An inspection panel closes an opening in the wall of a wet well on a boat. The dry side holds electronics, so the joint needs a seal.
- Datum: centre of the opening.
- Opening: 130 × 80 mm, corners rounded to 10 mm.
- Panel: 162 × 112 mm, corners rounded to 14 mm.
- Eight M4 screws pass through panel and wall, at x ±73 with y 0 and ±48, and at x 0 with y ±48.
- Tightened, panel and wall stand 2 mm apart.
- Splashing water; the panel is opened for service now and then.
- 80 a year.

Thin faces held by small screws need a seal that closes under light pressure, so this is closed-cell foam. It is 3 mm thick and squeezed to 2 mm, a third of its height, which also evens out a slightly bowed panel.

The frame follows panel and opening, 16 mm wide all round. The screws stand in mid-width, with 6.5 mm of foam on either side of each hole, but only 4 mm between a corner hole and the panel's rounded corner.

Those holes are the likely leak, since each screw passes from the wet side to the dry. The foam must therefore grip the thread. An M4 thread measures at most 3.98 mm over its crests and about 3.1 mm at its root, so a 4 mm hole would leave it loose. The holes are 3 mm, so that the foam is stretched over the screw and reaches the bottom of the thread. The grip also holds the gasket in place while the panel is offered up.

At 80 a year it is cut by laser from sheet, without a die.

The part in build123d (millimetres):

```python
"""Access gasket."""

from functools import cache
from build123d import *

DOWN = (0, 0, -1)
FOAM_T = 3
ACCESS = (130, 80, 4)
ACCESS_R = 14


def toward(at, way, x=None):
    """The place at a point whose z points a given way."""
    return (Plane(at, x, way) if x else Plane(at, z_dir=way)).location


def hole(d, at, depth, along=DOWN, **more):
    return {"at": tuple(at), "along": tuple(along), "d": d, "depth": depth, **more}


@cache
def hole_shape(d, depth, tap, tap_depth, countersink):
    """A hole along z, with its thread at the major diameter."""
    if tap and tap_depth >= depth:
        d, tap = tap, None
    mouth = [(tap / 2, 0), (tap / 2, tap_depth), (d / 2, tap_depth)] if tap else [(countersink / 2, 0), (d / 2, (countersink - d) / 2)] if countersink else [(d / 2, 0)]
    with BuildPart() as shape:
        revolve(half_section([(0, -0.5), (mouth[0][0], -0.5), *mouth[0 if countersink else 1:], (d / 2, depth), (0, depth)]))
    return shape.part


def drill(holes):
    """Cuts the holes from the part that is being built."""
    shapes = [hole_shape(h.get("ream", h["d"]), h["depth"], h.get("tap"), h.get("tap_depth"), h.get("countersink")) for h in holes]
    add([toward(h["at"], h["along"]) * shape for h, shape in zip(holes, shapes)], mode=Mode.SUBTRACT)


def half_section(points):
    """The section of a round piece from (radius, z) points; a third value is a chamfer, or a fillet if negative."""
    with BuildSketch(Plane.XZ) as section:
        with BuildLine():
            Polyline([p[:2] for p in points], close=True)
        make_face()
        for r, z, size in (p for p in points if len(p) == 3):
            corner = section.vertices().sort_by_distance((r, z))[0]
            chamfer(corner, size) if size > 0 else fillet(corner, -size)
    return section.sketch


def slab(length, width, radius, low, high, at=(0, 0), mode=Mode.ADD):
    """A feature with round corners along z on the part that is being built."""
    with BuildSketch(Plane.XY.offset(low)) as outline:
        with Locations(at):
            RectangleRounded(length, width, radius)
    extrude(outline.sketch, amount=high - low, mode=mode)


ACCESS_SCREWS = [(i * (ACCESS[0] / 2 + 8), j * (ACCESS[1] / 2 + 8)) for i in (-1, 0, 1) for j in (-1, 0, 1) if i or j]


@cache
def make_access_gasket():
    """A frame of foam, drawn free, with a hole for each of the eight screws."""
    with BuildPart() as gasket:
        slab(ACCESS[0] + 32, ACCESS[1] + 32, ACCESS_R, 0, FOAM_T)
        slab(*ACCESS[:2], 10, 0, FOAM_T, mode=Mode.SUBTRACT)
        drill([hole(3, (*at, FOAM_T), FOAM_T) for at in ACCESS_SCREWS])  # smaller than the root of an M4 thread, which the foam grips
    return gasket.part


result = make_access_gasket()
```
